A mobile robot's deck stands on two long walls, one along each side of its floor plate. Design that wall. Datum: middle of the robot, top of the floor plate; x sideways, y lengthwise, z up.

- The steel floor plate is 8 mm thick; its side edge is at x = 302. Three notches in that edge, 40.2 mm long and 3.1 mm deep, at y = 0 and ±220, can take tabs.
- Deck screws, M6: x = 258, y = 0 and ±308. Cover screws, M6: x = 254, y = ±164. All enter from above, at z = 218.
- Two cross walls meet its inner face at y = ±290.
- Gear cases and ducts inside reach out to x = 297.
- The outer cover leaves x = 308 up to z = 146, narrowing to 285 at z = 218. Lengthwise it leaves ±424 at the plate and ±340 at the top.
- Up to 1,600 N of deck and payload may rest on one wall, through the three deck screws.
- Damp, but behind the cover.
- 120 a year.

The wall has to stand in the narrow space between the gear cases and the cover, and still offer a ledge for five screws. A folded sheet does both. I laser it from 3 mm S355 and bend it twice: it rises at the plate's edge, leans in with the cover from z = 146, and ends in a 39 mm flange at z = 218.

A deck screw sits 21 mm in from the flange's outer corner. With 533 N on it and about 50 mm of flange working, that is 150 MPa at the middle screw. The end screws sit only 10 mm from the flange's ends, so about 35 mm works there and it is 213 MPa. S355 yields at 355, so it takes both.

The flange has five 8.75 mm holes for self-clinching M6 nuts, since 3 mm is too thin for a good thread. Three tabs, 40 mm long, drop 5 mm into the floor plate's edge and place the wall for welding. Three windows of 130 by 80 take out 0.7 kg. The wall is symmetrical lengthwise, so one piece serves both sides. It is powder-coated after welding.

CAD program (FreeCAD, mm):

```python
"""Side wall, for the +x side. Here z is measured from the ground: the floor plate's top, the brief's datum, is at z = 306."""

import FreeCAD as App
import Part
from FreeCAD import Vector

DOWN = Vector(0, 0, -1)


def both(points):
    """The points and their mirror images across x = 0, in order round an outline."""
    return [*points, *((-x, *rest) for x, *rest in reversed(points) if x)]


def four(x, y):
    return [(x, y), (-x, y), (-x, -y), (x, -y)]


HALF_L = 520
HALF_W = 325
TOP_Z = 530
SHELL_WALL = 6
BOTTOM_OPENING = both([(255, -451), (307.5, -425), (307.5, 425), (255, 451)])
DECK_SCREWS = [*four(258, 308), (0, 308), (0, -308), (258, 0), (-258, 0)]
SHELL_SCREWS = four(254, 164)
FRAME_NUTS = [*DECK_SCREWS, *SHELL_SCREWS]
FLOOR_Z, FLOOR_T, SHEET_T, BEND_R = 298, 8, 3, 3
FLOOR_TOP, FRAME_TOP = FLOOR_Z + FLOOR_T, TOP_Z - SHELL_WALL
FLOOR_GAP = 5.5  # all round, from the floor plate to the shell's opening; from 4.3 in frost to 8.6 with the shell fully grown
FLOOR_X = BOTTOM_OPENING[1][0] - FLOOR_GAP
FLANGE_X = 240
FLANGE_Y = 318
TAB_L = 40
TAB_H = 5
WALL_TABS = (-220, 0, 220)
WALL_SECTION = [(FLOOR_X, FLOOR_TOP - TAB_H), (FLOOR_X, 452), (279, FRAME_TOP), (FLANGE_X, FRAME_TOP)]
WALL_OUTLINE = both([(418, FLOOR_TOP), (418, 345), (FLANGE_Y, 452), (FLANGE_Y, TOP_Z)])
WALL_WINDOWS, WALL_WINDOW = [(y, 385) for y in (-180, 0, 180)], (130, 80)
CLINCH_HOLE = 8.75  # M6 self-clinching nut


def folded(points, thickness, radius):
    """A bent sheet, HALF_L long each way from y = 0. The points run along its outer face with the metal on their left."""
    line = [Vector(x, 0, z) for x, z in points]
    runs = [(b - a).normalize() for a, b in zip(line, line[1:])]
    sides = [Vector(-run.z, 0, run.x) for run in runs]
    other = [p + (a + b) * (thickness / (1 + a.dot(b))) for p, a, b in zip(line, [sides[0], *sides], [*sides, sides[-1]])]
    section = Part.Face(Part.makePolygon([*line, *reversed(other), line[0]]))
    sheet = section.translated(Vector(0, -HALF_L, 0)).extrude(Vector(0, 2 * HALF_L, 0))
    for corners, r in ((other[1:-1], radius), (line[1:-1], radius + thickness)):
        bends = [e for e in sheet.Edges if any(e.CenterOfMass.distanceToPoint(p) < 0.01 for p in corners)]
        sheet = sheet.makeFillet(r, bends)
    return sheet


def tabbed(points, tabs):
    """An outline that stands on the floor plate, with tabs into it, carried from x = 0 to HALF_W."""
    corners = [Vector(0, y, z) for y, z in points]
    body = Part.Face(Part.makePolygon([*corners, corners[0]])).extrude(Vector(HALF_W, 0, 0))
    return body.fuse([
        Part.makeBox(HALF_W, TAB_L, 2 * TAB_H, Vector(0, along - TAB_L / 2, FLOOR_TOP - TAB_H)) for along in tabs
    ]).removeSplitter()


def window(y, z):
    width, height = WALL_WINDOW
    box = Part.makeBox(HALF_W, width, height, Vector(0, y - width / 2, z - height / 2))
    return box.makeFillet(15, [e for e in box.Edges if e.BoundBox.XLength > 1])


wall = folded(WALL_SECTION, SHEET_T, BEND_R)
wall = wall.common(tabbed(WALL_OUTLINE, WALL_TABS))
wall = wall.cut([window(y, z) for y, z in WALL_WINDOWS])
wall = wall.cut([Part.makeCylinder(CLINCH_HOLE / 2, SHEET_T, Vector(x, y, FRAME_TOP), DOWN) for x, y in FRAME_NUTS if x > 0])

result = wall.removeSplitter()
Part.show(result)
```
